- Holds a vertical guide rail to an aluminium post, from inside the post's groove. Two of this part share each rail.
- Rail: 2,520 mm long, M5 screws every 60 mm, the first 30 mm from its end. There are 9 mm of rail under each screw head; the screws are 20 mm long.
- Groove: mouth 8 mm, lips 4.5 mm thick, then 27 mm wide for 4.5 mm, tapering to 13 mm at 16 mm below the post's face.
- It goes in from the post's open end.
- At a guide block the rail is pulled, and pushed sideways, by up to 0.6 kN; tightening loads each screw more.
- Needed: 24 a year, for a dry room.

Each rail has 42 screws. Separate nuts would each have to be found under their hole, while a bar tapped at the rail's pitch lines up once for 21 of them.

I saw it from bright flat bar, 16 × 6 mm, in S235. The width bears on 4 mm of lip at each side of the mouth and goes into the groove with ample play. After 9 mm of rail and 4.5 mm of lip, a 20 mm screw has 6.5 mm left, so it fills the whole 6 mm of thread. That is 1.2 times the M5 diameter, in steel and not in soft aluminium.

Half a rail is 1,260 mm. The bar is cut to 1,258 mm, so two of them leave a gap at the joint and length errors don't push the holes off pitch. It is zinc-plated after tapping.

The part in CadQuery (millimetres):

```python
"""Y slot bar."""

import cadquery as cq

BAR_W, BAR_T = 16, 6  # tapped bar under a rail
SCREW = 5
RAIL_PITCH = 60
Y_BAR_L = 1260
BAR_GAP = 2

length = Y_BAR_L

bar = (
    cq.Workplane("XY")
    .rect(length - BAR_GAP, BAR_W)
    .extrude(-BAR_T)
    .faces(">Z")
    .workplane(origin=(0, 0, 0))
    .rarray(RAIL_PITCH, 1, length // RAIL_PITCH, 1)
    .hole(SCREW)
)

result = bar
```
